- Base of a lens actuator. It carries two magnets, closes their field, and holds the block from which the lens hangs on wires.
- Datum: lens axis; the mounting face is z = 0, with the actuator below it. Sizes in mm.
- Magnets: 5 x 3 x 1.2, glued, one on each side of the lens in y. The coils reach y 3.6 each way and need 0.3 to the magnets.
- Wire block: 10 wide, from y 8 to 11, with a key 7 wide and 0.5 deep toward this part.
- A cover closes the far side at z -4.5.
- Pickup housing: round seat 7.8 in diameter; pegs of 1.0 diameter at (3.5, -2.8) and (-3.5, 2.8). The yoke is tilted slightly there during alignment, then glued.
- A 4.0 beam passes up the axis.
- Volume: 500,000 a year.

The field needs a magnetic path, so this is low-carbon steel: 0.61 mm galvanised sheet from a progressive die.

Two legs, 5 mm wide, are bent down to carry the magnets. Coil at 3.6 mm, gap of 0.3 mm and magnet of 1.2 mm put each leg's inner face at y 5.1. Both legs end at z -4.5, where the cover lies.

The wire block sits beyond one leg. The base continues past that leg as two rails, and the leg is bent down from between them, with a relief on each side. Near their ends the rails stand 7.14 mm apart and take the block's 7 mm key, which leaves 0.07 mm a side for adhesive.

The peg holes are 1.2 mm, giving 0.1 mm all round, so the pegs place the yoke but still let it tilt. The beam passes through a 4.4 mm hole.

The model, in CadQuery:

```python
"""Yoke.

Here z = 0 is the underside of the sheet. The mounting face, which is the brief's z = 0, lies at z = 0.61.
"""

import math

import cadquery as cq

BOND = 0.07
BEAM_D = 4
YOKE_T = 0.61
YOKE_BEND = 0.5
YOKE_GAP = 5.1
YOKE_W = 10
ACTUATOR_H = 4.5
YOKE_PEGS = [(3.5, -2.8), (-3.5, 2.8)]
YOKE_PEG_D = 1
KEY_WS = (7, 2)
BLOCK_YS = (8, 11)


def bent_leg(edge, width, thickness, radius, drop):
    """A leg bent down from the sheet's edge at y = edge."""
    outer = radius + thickness
    c = math.sqrt(0.5)
    return (
        cq.Workplane("YZ")
        .moveTo(edge, 0)
        .threePointArc((edge + radius * c, radius * c - radius), (edge + radius, -radius))
        .lineTo(edge + radius, -radius - drop)
        .lineTo(edge + outer, -radius - drop)
        .lineTo(edge + outer, -radius)
        .threePointArc((edge + outer * c, outer * c - radius), (edge, thickness))
        .close()
        .extrude(width / 2, both=True)
    )


def yoke():
    """The actuator's base: two legs carry the magnets, and two rails the wire block, whose key lies between their shoulders."""
    edge, drop, side, key = YOKE_GAP - YOKE_BEND, ACTUATOR_H - YOKE_T - YOKE_BEND, YOKE_W / 2, KEY_WS[0] / 2 + BOND
    notch = edge - 0.4
    half = [
        (side, -edge),
        (side, BLOCK_YS[1]),
        (key, BLOCK_YS[1]),
        (key, BLOCK_YS[0]),
        (3.2, BLOCK_YS[0]),
        (3.2, notch),
        (2.5, notch),
        (2.5, edge),
    ]
    base = (
        cq.Workplane("XY")
        .polyline(half + [(-x, y) for x, y in half[::-1]])
        .close()
        .extrude(YOKE_T)
    )
    base = base.edges("|Z and <Y").fillet(0.5)
    base = base.edges("|Z and >Y").fillet(0.4)
    base = base.edges("|Z").filter(lambda e: abs(e.Center().y - notch) < 0.01).fillet(0.3)
    base = (
        base.faces(">Z")
        .workplane(origin=(0, 0, 0))
        .hole(BEAM_D + 0.4)
        .pushPoints(YOKE_PEGS)
        .hole(YOKE_PEG_D + 0.2)
    )

    leg = bent_leg(edge, 5, YOKE_T, YOKE_BEND, drop)
    return base.union(leg).union(leg.rotate((0, 0, 0), (0, 0, 1), 180))


result = yoke()
```
